- Closes the open side of a tool gripper, keeping jaws, springs and chips where they belong.
- Datum: the gripper's mating face; x toward the tool, z across.
- Gripper body: reaches from x -22 forward and to z ±70, and runs on beside the shaft. M5 threads at (39, 0) and (18, ±62.5).
- A 40 mm shaft begins at z 72 on one side.
- Jaw pins, 10 mm, fixed in the body, stand 3 mm proud at (52, ±42).
- A sprung lock pin at (3, 0) sinks in with its 15.9 mm head. When pressed, its end lies 6 mm below the mating face and must stop there; its spring pushes on the same spot.
- Tool holder: flange 63.55 mm across, centred at (118, 0).
- 150 per year, in coolant.

The lock pin decides the thickness. Its head needs a pocket 6 mm deep, and 2 mm must remain as a floor for stop and spring, so the lid is an 8 mm plate. I mill it from C45, because its pockets have to match the body.

The lock's pocket is 16 mm wide and guides the head. The jaw pins enter blind holes of 10.05 mm, 3.5 mm deep. They are tight in the body alone; a second tight fit here would make the lid hard to put on and take off.

Three countersunk M5 screws leave the outside flush. One sits between the jaws, where the plate would otherwise span freely.

The front edge is hollowed to 36 mm radius, 4 mm clear of the holder's flange. The front corners taper to 60 mm half width. The sides end at 70 mm, 2 mm short of the shaft.

The part in FreeCAD (millimetres):

```python
"""Gripper lid. Its mating face lies on z = 0 and its outside on z = 8; what the brief calls z, across the gripper, is y here."""

import FreeCAD as App
import Part
from FreeCAD import Vector

PLAY = 0.05
CLEARANCE = {4: 4.5, 5: 5.5, 6: 6.6, 8: 9, 10: 11, 16: 17.5}
PIVOT_D = 10
FLAT = 16
TOOL_X = 118
GRIP_BACK = -22
GRIP_HALF = 70
HOLDER_ROOM_R = 36
LID_T, LID_X, LID_TAPER = 8, 88, (55, 60)
JAW_PIVOT = (52, 42)
ISLAND = (39, 10, 9)
JAW_PIN_IN = 3
LOCK_X = 3
LOCK_D = 16
LOCK_STROKE = 5
LOCK_FLOOR = FLAT - 1 - LOCK_STROKE


def sunk(at, m, depth):
    """A countersunk clearance hole, down from its mouth."""
    r = CLEARANCE[m] / 2
    sink = 2.24 * m + 0.2  # countersink's diameter
    head = sink / 2 - r
    hole = Part.makeCylinder(r, depth - head, at - Vector(0, 0, depth))
    return hole.fuse(Part.makeCone(r, sink / 2, head, at - Vector(0, 0, head)))


def seat(d, depth, at, lead=1):
    """A bore from its mouth up to its floor, with a lead-in."""
    mouth = Part.makeCone(d / 2 + lead, d / 2, lead, at)
    return mouth.fuse(Part.makeCylinder(d / 2, depth - lead, at + Vector(0, 0, lead)))


LID_SCREW_XZ = [(ISLAND[0], 0), (18, 62.5), (18, -62.5)]
JAW_PIN_XZ = [(JAW_PIVOT[0], side * JAW_PIVOT[1]) for side in (1, -1)]
LID_SCREWS = [sunk(Vector(x, z, LID_T), 5, LID_T) for x, z in LID_SCREW_XZ]
LID_SEATS = [*[(Vector(x, z, 0), PIVOT_D + PLAY, JAW_PIN_IN + 0.5) for x, z in JAW_PIN_XZ], (Vector(LOCK_X, 0, 0), LOCK_D, FLAT - LOCK_FLOOR)]  # place, diameter, depth


def lid_blank():
    # a corner's third number is its own radius
    side = [(GRIP_BACK, GRIP_HALF, 2), (LID_TAPER[0], GRIP_HALF, 10), (LID_X, LID_TAPER[1], 6)]
    corners = [Vector(x, -z, 0) for x, z, r in side] + [Vector(x, z, 0) for x, z, r in side[::-1]]
    blank = Part.Face(Part.makePolygon(corners + corners[:1])).extrude(Vector(0, 0, LID_T))
    for x, z, r in side:
        middles = [Vector(x, s * z, LID_T / 2) for s in (1, -1)]
        edges = [e for e in blank.Edges if any(e.CenterOfMass.distanceToPoint(p) < 0.01 for p in middles)]
        blank = blank.makeFillet(r, edges)
    return blank.cut(Part.makeCylinder(HOLDER_ROOM_R, LID_T + 2, Vector(TOOL_X, 0, -1)))


part = lid_blank()
for screw in LID_SCREWS:
    part = part.cut(screw)
for at, d, depth in LID_SEATS:
    part = part.cut(seat(d, depth, at, 0.3))

result = part.removeSplitter()
Part.show(result)
```
